At the left front corner of a floor-cleaning robot, a turning brush drags litter in from the skirting. This part carries the brush's bristles.
- The axis is vertical; heights are from the floor.
- It sits on a hard hexagonal hub, 13 mm across flats, whose top is at 29 mm. The hexagon is 7.5 mm deep and stands on a 21 mm flange.
- Drive: 100 rpm, clockwise seen from above, 0.3 N m, at most 0.4 N m.
- It holds six bought tufts, 72 mm long and 6.5 mm thick. Each has a barbed 4 mm ferrule that is pushed in 8 mm.
- The tufts trail the rotation. Unbent, their tips would lie about 4 mm under the floor. They sweep a circle at least 210 mm across.
- The part stays below 30 mm.
- It hits chair legs and shoes every day, in water and detergent.
- 3,000 a year.

Daily knocks decide the material: TPU, injection moulded, so that a prong gives way and springs back. The hexagonal hole is 12.6 mm across flats and grips the 13 mm hub.

Two opposite arms carry three prongs each, 18 degrees apart. A prong tapers from 16 mm wide at the hub to about 9 mm at 66 mm radius, where a short knuckle turns back 68 degrees so that the tuft trails.

The prongs are 7.5 mm thick and slope down outward, which puts each tuft's root 19 mm over the floor. At a dip of 16 degrees, 72 mm of tuft falls 20 mm. With the tuft's own half thickness, its lower edge would lie 4 mm under the floor.

The holes are 3.8 mm for the 4 mm barbs. They point in six directions, all slanting down, which no single mould opening can free, so they are drilled afterwards.

CAD program (build123d, mm):

```python
"""Left brush spider."""

import math
from build123d import *

BRUSH_HUB_R, BRUSH_TOP, BRUSH_T, BRUSH_DROOP = 18, 29, 7.5, 0.14
HEX_FLATS = 13
PRONG_R, PRONG_SPREAD, PRONG_LEAD, PRONG_W, KNUCKLE_L = 66, 18, 10, 9, 9
TUFT_SWEEP = 58
TUFT_L = 72
TUFT_D = 6.5
TUFT_HOLE = 3.8
TUFT_DEPTH = 8
TUFT_ROOM = 0.5
TUFT_SET = 4  # unbent, the tips would lie this far under the floor


def polar(r, degrees, x=0, y=0):
    return x + r * math.cos(math.radians(degrees)), y + r * math.sin(math.radians(degrees))


def outline(*corners):
    """A face through corners (u, v) or (u, v, radius)."""
    clockwise = sum(a[0] * b[1] - a[1] * b[0] for a, b in zip(corners, corners[1:] + corners[:1])) < 0
    with BuildSketch() as sketch:
        Polygon(*[c[:2] for c in (corners[::-1] if clockwise else corners)], align=None)
        for u, v, *radius in corners:
            if radius and radius[0]:
                fillet(sketch.vertices().sort_by_distance((u, v, 0))[0], radius[0])
    return sketch.face()


def lobes(r0, r1, length):
    """Two circles, at the origin and at u = length, with their tangents."""
    turn = math.degrees(math.acos((r0 - r1) / length))
    with BuildSketch() as sketch:
        with BuildLine():
            Line(polar(r0, -turn), polar(r1, -turn, length))
            ThreePointArc(polar(r1, -turn, length), (length + r1, 0), polar(r1, turn, length))
            Line(polar(r1, turn, length), polar(r0, turn))
            ThreePointArc(polar(r0, turn), (-r0, 0), polar(r0, -turn))
        make_face()
    return sketch.face()


def along_z(face, z0, z1, draft=0):
    """The face, drawn in x and y, extruded from z0 to z1; it narrows on the way by the draft."""
    solid = Solid.extrude_taper(face, (0, 0, abs(z1 - z0)), draft) if draft else Solid.extrude(face, (0, 0, abs(z1 - z0)))
    return Pos(0, 0, z0) * (solid if z1 > z0 else solid.mirror(Plane.XY))


def rod(start, end, d, draft=0):
    """A round pin from start to end; d holds at the start."""
    way = Vector(end) - Vector(start)
    seat = Plane(start, z_dir=way)
    if draft:
        return Solid.make_cone(d / 2, d / 2 - way.length * math.tan(math.radians(draft)), way.length, seat)
    return Solid.make_cylinder(d / 2, way.length, seat)


def turned(*corners):
    """A solid of revolution about z, through corners (radius, z) or (radius, z, fillet)."""
    return Solid.revolve(Plane.XZ * outline(*corners), 360, Axis.Z)


def hexagon(across):
    return outline(*[polar(across / math.sqrt(3), 60 * k) for k in range(6)])


def brush_top(r):
    return BRUSH_TOP - max(r - BRUSH_HUB_R, 0) * BRUSH_DROOP


def prongs():
    """The turn of each prong about the hub: two arms of three, half a turn apart."""
    return [arm + k * PRONG_SPREAD for arm in (0, 180) for k in (-1, 0, 1)]


TUFT_ROOT = polar(KNUCKLE_L + PRONG_W / 2 - TUFT_DEPTH, -TUFT_SWEEP, *polar(PRONG_R, PRONG_LEAD))  # of the middle prong
TUFT_Z = brush_top(math.hypot(*TUFT_ROOT)) - BRUSH_T / 2 + 1
TUFT_DIP = math.asin((TUFT_Z + TUFT_SET - TUFT_D / 2) / TUFT_L)


def tuft_lines(hand):
    """The root of each tuft and the direction of its hole; hand is 1 on the right brush and -1 on the left."""
    lines = []
    for turn in prongs():
        root, (u, v) = Vector(*TUFT_ROOT).rotate(Axis.Z, turn), polar(math.cos(TUFT_DIP), turn - TUFT_SWEEP)
        lines.append((Vector(root.X, hand * root.Y, TUFT_Z), Vector(u, hand * v, -math.sin(TUFT_DIP))))
    return lines


def under_brush():
    reach = 2 * PRONG_R
    return turned((0, 0), (reach, 0), (reach, brush_top(reach) - BRUSH_T), (BRUSH_HUB_R, BRUSH_TOP - BRUSH_T), (0, BRUSH_TOP - BRUSH_T))


def spider_blank():
    """The right spider as moulded, before the tufts' holes are drilled."""
    reach, w = 2 * PRONG_R, PRONG_W / 2
    with BuildSketch() as plan:
        Circle(BRUSH_HUB_R - 3)
        for turn in prongs():
            with Locations(Location((0, 0), turn + PRONG_LEAD)):
                add(lobes(w + 3.5, w + 0.2, PRONG_R))
            with Locations(Location(polar(PRONG_R, turn + PRONG_LEAD), turn - TUFT_SWEEP)):
                add(lobes(w + 0.1, w, KNUCKLE_L))
        fillet([v for v in plan.vertices() if 20 < math.hypot(v.X, v.Y) < PRONG_R - 12], 1)
        add(hexagon(HEX_FLATS - 0.4), mode=Mode.SUBTRACT)
    with BuildPart() as spider:
        add(along_z(plan.face(), 0, BRUSH_TOP + 1) & turned((0, 0), (reach, 0), (reach, brush_top(reach)), (BRUSH_HUB_R, BRUSH_TOP), (0, BRUSH_TOP)))
        add(under_brush(), mode=Mode.SUBTRACT)
    return spider.part


def make_brush_spider_right():
    with BuildPart() as spider:
        add(spider_blank())
        add([rod(root - way * TUFT_ROOM, root + way * (TUFT_DEPTH + 3), TUFT_HOLE) for root, way in tuft_lines(1)], mode=Mode.SUBTRACT)
    return spider.part


with BuildPart() as spider:
    add(make_brush_spider_right())
    mirror(about=Plane.XZ, mode=Mode.REPLACE)

result = spider.part
```
